Air, light, cable and tools all pass through the underside of this hand dryer's cover. Origin: wall, centre line, underside; x sideways, d from the wall.

- Cover walls, welded on: 188.98 mm apart inside, front inner face at d 99.79, corners R1.5, 1.21 mm stainless sheet.
- Two air nozzles, tips 37 × 7 mm, at x ±24, d 82, turned 8° in a V, ending 6.5 mm up.
- Infrared eyes at x ±8, d 63.
- Screws with 10 mm washers at x ±70.5, d 25, under a steel foot 9 mm up. They hold the cover by two lugs that reach over the foot, spot-welded to this part's inner face at the same x, 20 mm wide, from d 36 to 53.
- Trimmers at x −27, d 23 and 32.
- Cable at x 52, d 14, in rubber edging that needs an 18 mm gap; it stays when the cover leaves forwards.
- The cover goes on raised 4.5 mm.
- Intake: 17.3 l/s. The foot's slots lie at d 20.5 and 34.5 and must not line up with it.
- No 12.5 mm ball may reach live parts.
- 10,000 a year.

Most of this part's features are holes, so it is a flat blank of 1.21 mm 304 stainless, like the walls it is welded to. A die pierces it from the outside, which leaves the burrs inside, away from hands.

The intake has 24 slots of 9 × 3 mm, 602 mm² in all, so the air enters at 29 m/s. They stand in three rows, with 5 mm bands between them that cover the foot's slots. Two 4 mm holes for the trimmers replace a 25th slot.

The nozzle openings are 40 × 10 mm, 1.5 mm clear of the tips all round. Raised by 4.5 mm, the sheet's inner face reaches 5.7 mm and passes under them. The eyes look through a 28 × 10 mm window.

The screw holes are 11.5 mm, so head and washer pass through and bear on the foot. They sit in seats dished 2.5 mm inward, which still pass under the foot.

The cable notch is open at the rear, so the cover slides off past the cable.

The part in FreeCAD (millimetres):

```python
"""Cover bottom."""

import FreeCAD as App
import Part
from FreeCAD import Vector

WIDTH = 191.4
DEPTH = 101
T, BEND_R = 1.21, 1.5
SLOT_L, SLOT_W, NOZZLE_X, NOZZLE_Y, NOZZLE_TURN = 33, 3, 24, -82, 8
WINDOW_Y = -63
INTAKE_PITCH, INTAKE_ROWS = 9, {-13.5: 8, -27.5: 9, -41.5: 8}
TRIMMERS = [(-27, -32), (-27, -23)]  # air speed, sensor range
SEATS, SEAT_D, SEAT_H, SEAT_HOLE = [(-70.5, -25), (70.5, -25)], 15, 2.5, 11.5
ENTRY = (52, -14)
NOTCH_W = 18


def slot(x, y, length, width, angle):
    a, r = (length - width) / 2, width / 2
    wire = Part.Wire([
        Part.LineSegment(Vector(-a, -r, 0), Vector(a, -r, 0)).toShape(),
        Part.Arc(Vector(a, -r, 0), Vector(a + r, 0, 0), Vector(a, r, 0)).toShape(),
        Part.LineSegment(Vector(a, r, 0), Vector(-a, r, 0)).toShape(),
        Part.Arc(Vector(-a, r, 0), Vector(-a - r, 0, 0), Vector(-a, -r, 0)).toShape(),
    ])
    solid = Part.Face(wire).extrude(Vector(0, 0, T))
    solid.Placement = App.Placement(Vector(x, y, 0), App.Rotation(Vector(0, 0, 1), angle))
    return solid


def upright(shape):
    """The edges parallel to Z."""
    return [
        e for e in shape.Edges
        if len(e.Vertexes) == 2
        and abs(e.Vertexes[0].X - e.Vertexes[1].X) < 1e-6
        and abs(e.Vertexes[0].Y - e.Vertexes[1].Y) < 1e-6
    ]


def dish(d, h, z=0):
    """One side of an emboss with walls at 45 degrees."""
    return [Part.makeCone(d / 2 + h, d / 2, h, Vector(x, y, z)) for x, y in SEATS]


def intake(body):
    """Air slots, and the holes through which a screwdriver reaches the trimmers."""
    slots = [((k - (n - 1) / 2) * INTAKE_PITCH, y) for y, n in INTAKE_ROWS.items() for k in range(n)]
    trimmer_slot = (TRIMMERS[0][0], (TRIMMERS[0][1] + TRIMMERS[1][1]) / 2)
    holes = [slot(x, y, 9, 3, 90) for x, y in slots if (x, y) != trimmer_slot]
    holes += [Part.makeCylinder(2, T, Vector(x, y, 0)) for x, y in TRIMMERS]
    return body.cut(holes)


def nozzles(body, grow):
    return body.cut([
        slot(s * NOZZLE_X, NOZZLE_Y, SLOT_L + 2 * grow, SLOT_W + 2 * grow, s * NOZZLE_TURN)
        for s in (-1, 1)
    ])


bottom = Part.makeBox(WIDTH - 2 * T, DEPTH - T, T, Vector(-(WIDTH - 2 * T) / 2, -(DEPTH - T), 0))
bottom = bottom.cut(slot(ENTRY[0], 0, -2 * ENTRY[1] + NOTCH_W, NOTCH_W, 90))
corners = [
    e for e in upright(bottom)
    if min(abs(e.Vertexes[0].Y), abs(e.Vertexes[0].Y + DEPTH - T)) < 1e-6
]
bottom = bottom.makeFillet(BEND_R, corners)
bottom = nozzles(intake(bottom), 3.5)

window = Part.makeBox(28, 10, T, Vector(-14, WINDOW_Y - 5, 0))
window = window.makeFillet(2, upright(window))
bottom = bottom.cut(window)

seat_holes = [Part.makeCylinder(SEAT_HOLE / 2, T + SEAT_H, Vector(x, y, 0)) for x, y in SEATS]
result = (
    bottom.fuse(dish(SEAT_D, SEAT_H, T))
    .cut(dish(SEAT_D, SEAT_H))
    .cut(seat_holes)
    .removeSplitter()
)
Part.show(result)
```
